Our operator's console stands on a platform, with its desk sloping toward the operator. Design the sheet that closes it at the rear.

The datum is the console's rear plane and the deck it stands on. Two feet lift the body 40 mm. The side sheets are 3 mm thick, with inner faces 1,154 mm apart, and end at the rear plane. The desk's upper edge lies 60 mm ahead of that plane and 1,155 mm above the deck; it is screwed down and comes off for all wiring, so no door is needed here.

People lean on the upper edge. The hall is dusty and is hosed down at times. The body is joined for good. 20 a year.

The rear and the narrow strip in front of the desk can be one sheet. I fold 3 mm S235 once, so no seam lies along the top edge, where water would stand and people lean.

The sheet is 1,154 mm wide, to fit between the sides. It rises from 40 to 1,155 mm and then runs 59 mm forward, which leaves 1 mm to the desk's edge so that the desk can be lifted out. The fold has an inner radius of 4.5 mm and stiffens the upper edge.

The folded sheet alone wouldn't keep the hose out: the gap to the desk would be an open slot, 1 mm wide and 1,154 mm long, right above the wiring, and the desk's upper edge would have nothing under it between the sides. So the sheet has a lip: a strip 35 x 3 mm, laid against it from below, which runs on 16 mm under the desk, bent down 16° to follow its slope. A 2 mm fillet weld all along the sheet's front edge holds it and closes the joint. That leaves 2.8 mm under the desk for a closed-cell foam strip 12 mm wide and 4 mm thick. The desk is otherwise screwed down only near its sides, and in between the foam would bow it up, so four more M5 screws go through it into tapped holes in the lip, 8 mm from the desk's edge and 230 mm apart. They are turned in only until the desk lies flat, and threadlocker holds them. I ask the desk's designer for the four holes, 5.5 mm in diameter.

The hose and the dust would also get in below. The body has no floor, and between the feet a gap 40 mm high and 1,000 mm wide would stay open. There the sheet runs on down in a tongue 990 mm wide, to 5 mm above the deck, so that water can still drain. The front sheet needs the same, and I ask its designer for it.

There are no openings, because the wiring is reached from above. The sheet weighs about 33.5 kg with the lip and the tongue, and is welded to both sides before painting. Thinner sheet would save weight, but the console stands still, and 3 mm matches the sides it is welded to.

The part in build123d (millimetres):

```python
"""Console back. X runs forward from the rear plane, Y up from the deck, Z across from one side sheet's inner face."""

from collections import namedtuple
from functools import cache
from build123d import *

Z = Vector(0, 0, 1)
SIDES = (-1, 1)
GREY = "#75757b paint"
Section = namedtuple("Section", "type w h wall")
RHS80X40, RHS50X80, RHS40X100, RHS50X100 = (Section("box", w, h, 3) for w, h in ((80, 40), (50, 80), (40, 100), (50, 100)))
PANEL = 3
CONSOLE_W = 1160
CONSOLE_TOP = 1155
CONSOLE_RIDGE = 60
CONSOLE_NOSE = (640, 985)  # the desk's lower edge
TONGUE_GAP = 5  # from the tongue to the deck and to each foot
LIP = (20, 15)  # the lip's lengths behind its bend and ahead of it
LIP_SCREW, LIP_SCREWS = 8, (-345, -115, 115, 345)  # from the desk's upper edge; from the middle
PITCH = {5: 0.8}
Hole = namedtuple("Hole", "at along d depth pitch blind")  # pitch: 0 for a plain hole
PIECES, MAKERS = {}, {}
ON_BASE = (Align.CENTER, Align.CENTER, Align.MIN)


def title(make):
    return make.__name__[5:].replace("_", " ").capitalize()


def listed(entry):
    def register(make):
        PIECES[title(make)] = {**entry, "folder": make.__name__[5:]} if "bought" not in entry else entry
        MAKERS[title(make)] = cache(make)
        return MAKERS[title(make)]
    return register


def made(finish=GREY, material="mild steel S235"):
    """Lists a piece that the shop makes."""
    return listed({"material": material, "finish": finish})


def rod(d, length, place, mode=Mode.ADD):
    with Locations(place):
        Cylinder(d / 2, length, align=ON_BASE, mode=mode)


def drill(holes):
    for hole in holes:
        place = Plane(hole.at, z_dir=hole.along).location
        rod(hole.d, hole.depth, place, Mode.SUBTRACT)
        if hole.blind:
            rod(hole.d - hole.pitch, hole.depth + 3 * hole.pitch, place, Mode.SUBTRACT)


def folded(path, t, length, cuts=(), holes=()):
    """Sheet folded along Z, inner radius 1.5 t. path: the corners of its middle line; cuts: solids that the laser takes out."""
    steps = [(Vector(*b) - Vector(*a)).normalized() for a, b in zip(path, path[1:])]
    sides = []
    for side in SIDES:
        normals = [Z.cross(step) * side for step in steps]
        shifts = [(a + b) / (1 + a.dot(b)) * t / 2 for a, b in zip(normals[:1] + normals, normals + normals[-1:])]
        sides.append([Vector(*p) + shift for p, shift in zip(path, shifts)])
    with BuildPart() as piece:
        with BuildSketch() as profile:
            Polygon(*sides[0], *sides[1][::-1], align=None)
            for k, (a, b) in enumerate(zip(steps, steps[1:]), 1):
                for side, points in zip(SIDES, sides):
                    inner = a.cross(b).Z * side > 0
                    fillet(profile.vertices().sort_by_distance(points[k])[0], (1.5 if inner else 2.5) * t)
        extrude(profile.sketch, length, dir=Z)
        for cut in cuts:
            add(cut, mode=Mode.SUBTRACT)
        drill(holes)
    piece.part.stock = dict(t=t, path=path, holes=[hole for hole in holes if hole.pitch])
    return piece.part


def cuboid(x0, x1, y0, y1, z0, z1):
    return Solid.make_box(x1 - x0, y1 - y0, z1 - z0, Plane((x0, y0, z0)))


CONSOLE_IN = CONSOLE_W - 2 * PANEL
STEEL_GREY = "#6c6c6c paint"
DESK_DOWN = Vector(CONSOLE_NOSE[0] - CONSOLE_RIDGE, CONSOLE_NOSE[1] - CONSOLE_TOP).normalized()


@made(STEEL_GREY)
def make_console_back():
    """Its tongue hangs between the feet. The lip, welded on under the front edge, takes the desk's foam strip and four M5 screws."""
    t, aside = PANEL / 2, RHS80X40.w - PANEL + TONGUE_GAP
    notches = [cuboid(-1, PANEL + 1, 0, RHS80X40.h, z, z + aside + 1) for z in (-1, CONSOLE_IN - aside)]
    sheet = folded([(t, TONGUE_GAP), (t, CONSOLE_TOP - t), (CONSOLE_RIDGE - 1, CONSOLE_TOP - t)], PANEL, CONSOLE_IN, notches)
    # The screws' holes are measured from the desk's underside
    screws = [Hole(Vector(CONSOLE_RIDGE, CONSOLE_TOP, CONSOLE_IN / 2 + z) + DESK_DOWN * LIP_SCREW, DESK_DOWN.cross(Z), 5, 2 * PANEL, PITCH[5], False) for z in LIP_SCREWS]
    bend = Vector(CONSOLE_RIDGE, CONSOLE_TOP - 3 * t)
    end = bend + DESK_DOWN * LIP[1]
    lip = folded([(bend.X - LIP[0], bend.Y), (bend.X, bend.Y), (end.X, end.Y)], PANEL, CONSOLE_IN, holes=screws)
    with BuildPart() as piece:
        add(sheet)
        add(lip)
    piece.part.stock = {**sheet.stock, "holes": lip.stock["holes"]}
    return piece.part


result = make_console_back()
```
